Inside a vacuum gate valve, a fixed post stops the descending gate level with the bore, so that the gate can then move sideways onto its seat. Measure heights from the outer underside of the valve's 2.5 mm thick 304L floor, which has a 2 mm through hole for the post. The gate carries a 6.2 mm bronze roller whose axis must stop 16.5 mm up; the roller touches 0.8 mm behind the hole's axis and rolls to 1 mm in front of it. The bore's lower edge is at 13.5 mm. The gate's disc passes 2.85 mm in front of the hole's axis and the carriage 4 mm behind it. The post takes about 145 N downward, sees ultra-high vacuum and a 200 °C bake, and must leave the floor leak-tight. We need 400 a year.

The roller's underside stops at 16.5 − 3.1 = 13.4 mm, so that is the post's full length. It ends 0.1 mm below the bore.

I turn it from 304L, the same metal as the floor, and vacuum braze it. Brazing closes the through hole without flux and leaves no blind pocket for gas.

The upper part is 4 mm in diameter. That leaves 0.85 mm to the passing gate, and the roller's contact stays 1 mm inside the post's edge. Direct stress is 145/12.6 = 12 MPa, and the 1 mm offset adds about 23 MPa in bending.

A 1.9 mm spigot, 2.5 mm long, locates the post with a 0.05 mm braze gap all round. The shoulder above it sits on the floor and takes the load, so the thin spigot doesn't have to.

CAD program (build123d, mm):

```python
"""Stop post. It stops the gate on the port's axis."""

from build123d import *

BRAZE = 0.1  # brazed and welded seats, off the inner piece
CF_D = 70
PORT_Z = CF_D / 2
CASE_T = 22
CASE_Z = 2.5
CAVITY_T = 17
POST_D = 4
POST_SPIGOT = 2
WALL = (CASE_T - CAVITY_T) / 2
GATE_PINS = (9, -16)
ROLLER_D = 6.2


def half_section(points):
    """The face to revolve about z, from pairs of diameter and height."""
    with BuildSketch(Plane.XZ) as section:
        Polygon(*[(d / 2, z) for d, z in points], align=None)
    return section.sketch


POST_H = PORT_Z + GATE_PINS[1] - ROLLER_D / 2 - CASE_Z
POST = [(POST_SPIGOT - BRAZE, 0), (POST_SPIGOT - BRAZE, WALL), (POST_D, WALL), (POST_D, POST_H)]

with BuildPart() as post:
    revolve(half_section([(0, POST_H), (0, 0)] + POST))

result = post.part
```
